Inside a robot's wrist a motor's torque turns a corner through two equal mitre gears and goes on to a spur gear train. We need the shaft between them, 1,200 a year. Measure from the point where the mitre axes meet. The mitre gear has a 19 mm bore and a 6 mm key, and its hub ends at 50 mm, with a 0.5 mm shim behind it. Ball bearings of 35 × 72 × 17 mm sit at 62 to 79 mm and 142.5 to 159.5 mm. The spur pinion, 25 mm bore with an 8 mm key, sits at 170 to 186 mm and must not creep off. The shaft turns at up to 3,430 rpm with 28 N m at peak, which puts about 1.1 kN on the mitre teeth, 26 mm from the datum. It runs in oil.

The gears go on from opposite ends, so the shaft is thickest in the middle and steps down both ways. I turn it from 42CrMo4 bar in two set-ups, mill the keyways and grind the seats 0.02 to 0.04 mm over size for press fits.

A 42 mm collar between the bearings locates both inner rings. The 35 mm seats end in shoulders at 50.5 mm for the mitre shim and at 170 mm for the pinion. A circlip just behind the pinion holds it, and the shaft ends at 189.5 mm.

The mitre gear overhangs, so the weakest place is the 19 mm seat at its shoulder. There 1.1 kN on a 25 mm lever gives about 40 MPa of bending, and 28 N m gives 21 MPa of torsion. Both are low for this steel, even with the keyway nearby.

The model, in OpenSCAD:

```openscad
// Cross shaft.

$fn = 96;

SHIM = 0.5;
TIGHT = 0.02;
PRESS = 0.04;
FORK_RIGHT = -160;
MITRE_BACK = 50;
MITRE_BORE = 19;
MITRE_SEAT = MITRE_BACK + SHIM;  // a shim behind each mitre gear sets the mesh
TRAIN_Y = -170;
TRAIN_W = 16;
TRAIN_BORE = 25;
BEARING_BORE = 35;
BEARING_WIDTH = 17;
CROSS_SEAT = -62;
CROSS_OUTER = FORK_RIGHT + SHIM + BEARING_WIDTH;

CROSS_START = 25;
CROSS_JOURNAL = BEARING_BORE + TIGHT;
COLLAR = 42;
chamfer = 0.8;

// DIN 471
CLIP_GROOVE = 23.9;
CLIP_OUTER = 30;
CLIP_START = TRAIN_W - TRAIN_Y;
CLIP_END = CLIP_START + 1.3;
TRAIN_END = CLIP_START + 3.5;

eps = 0.01;

// A shaft's half section, (radius, level), revolved about Z
module shaft() {
    mitre = (MITRE_BORE + PRESS) / 2;
    journal = CROSS_JOURNAL / 2;
    collar = COLLAR / 2;
    train = (TRAIN_BORE + TIGHT) / 2;
    inner = BEARING_WIDTH - CROSS_SEAT;

    rotate_extrude()
        polygon([
            [0, CROSS_START],
            [mitre - chamfer, CROSS_START],
            [mitre, CROSS_START + chamfer],
            [mitre, MITRE_SEAT],
            [journal - chamfer, MITRE_SEAT],
            [journal, MITRE_SEAT + chamfer],
            [journal, inner],
            [collar - chamfer, inner],
            [collar, inner + chamfer],
            [collar, -CROSS_OUTER - chamfer],
            [collar - chamfer, -CROSS_OUTER],
            [journal, -CROSS_OUTER],
            [journal, -TRAIN_Y - chamfer],
            [journal - chamfer, -TRAIN_Y],
            [train, -TRAIN_Y],
            [train, TRAIN_END - chamfer],
            [train - chamfer, TRAIN_END],
            [0, TRAIN_END]
        ]);
}

module clip_groove() {
    translate([0, 0, CLIP_START])
        difference() {
            cylinder(d = CLIP_OUTER, h = CLIP_END - CLIP_START);
            translate([0, 0, -eps])
                cylinder(d = CLIP_GROOVE, h = CLIP_END - CLIP_START + 2 * eps);
        }
}

// DIN 6885 A, on X
module key(shaft, width, height, length, at) {
    key_floor = (shaft - height - 1) / 2;
    translate([key_floor, 0, at])
        rotate([90, 0, 90])
            linear_extrude(height)
                hull()
                    for (s = [-1, 1])
                        translate([0, s * (length - width) / 2])
                            circle(d = width);
}

difference() {
    shaft();
    clip_groove();
    key(MITRE_BORE, 6, 6, 18, 37);
    key(TRAIN_BORE, 8, 7, 14, -TRAIN_Y + TRAIN_W / 2);
}
```
